Each cable terminal of a 63 A switch has an M6 screw whose tip bears on a fixed copper strip. The part wanted here rides on that screw and pulls the cable up against the strip's other side.
- Cables: copper, 2.5 to 25 mm², stripped 12 mm.
- The strip is 8 mm wide and 2.28 mm thick and runs across the screw's axis.
- The cable needs about 8 mm of opening when the screw is backed off.
- The plastic pocket is 14.2 mm wide and 10.5 mm deep and must keep the part from turning.
- The screw is class 8.8, pitch 1 mm, tightened to 3 N m.
- Indoor cabinet; the part must not rust.
- Six per switch make 180,000 a year.

A closed frame pulls straight, so the part is a box folded from 10 mm wide steel strip, 1.9 mm thick. Inside it is 10 mm wide, 1 mm clear of the copper strip on either side. Its inside length of 10.5 mm leaves 8.2 mm for the cable beyond that strip.

At 3 N m the screw pulls about 3,000 / (0.2 x 6) = 2,500 N. One thickness would hold not quite two threads, so the ends of the strip overlap under the screw and both laps are tapped: 3.8 threads. The lap also closes the box without a weld.

The two sides see 2,500 / 38 = 66 MPa. The bar under the cable bends at about 350 MPa if its corners hold firm and the strands spread over its width. That is too much for soft steel, so the box is case hardened 0.4 mm deep, then zinc plated and baked. The bar is to be tested with thin cables, which load its middle.

Outside, 13.8 mm fits the pocket, whose walls stop it from turning.

CAD program (CadQuery, mm):

```python
"""Box clamp."""

import cadquery as cq

CAGE_W = 10
CAGE_L = 10.5
CAGE_H = 10
CAGE_T = 1.9
CAGE_R = 1

CAGE_X = (CAGE_W + CAGE_T) / 2
LAP_X = CAGE_R - CAGE_W / 2 - 0.2  # free end of the inner lap
LAP_Y = CAGE_L + 2 * CAGE_T + 0.05  # middle of the outer lap
IN_X = CAGE_W / 2
OUT_X = CAGE_W / 2 + CAGE_T
HALF_T = CAGE_T / 2

# Folded strip, outside face first, then back along the inside
CAGE = [
    (LAP_X, CAGE_L + CAGE_T + HALF_T),
    (OUT_X, CAGE_L + CAGE_T + HALF_T),
    (OUT_X, -HALF_T),
    (-OUT_X, -HALF_T),
    (-OUT_X, LAP_Y + HALF_T),
    (CAGE_X, LAP_Y + HALF_T),
    (CAGE_X, LAP_Y - HALF_T),
    (-IN_X, LAP_Y - HALF_T),
    (-IN_X, HALF_T),
    (IN_X, HALF_T),
    (IN_X, CAGE_L + HALF_T),
    (LAP_X, CAGE_L + HALF_T),
]

clamp = cq.Workplane("XY").polyline(CAGE).close().extrude(CAGE_H / 2, both=True)

# Bends: outside corners, then inside corners
clamp = (
    clamp.edges("|Z")
    .filter(lambda e: abs(abs(e.Center().x) - OUT_X) < 0.01)
    .fillet(CAGE_R + CAGE_T)
)
clamp = (
    clamp.edges("|Z")
    .filter(lambda e: abs(abs(e.Center().x) - IN_X) < 0.01)
    .fillet(CAGE_R)
)

# M6 through both laps
screw_hole = (
    cq.Workplane("XZ", origin=(0, CAGE_L / 2, 0))
    .circle(6 / 2)
    .extrude(-1.5 * CAGE_L)
)

result = clamp.cut(screw_hole)
```
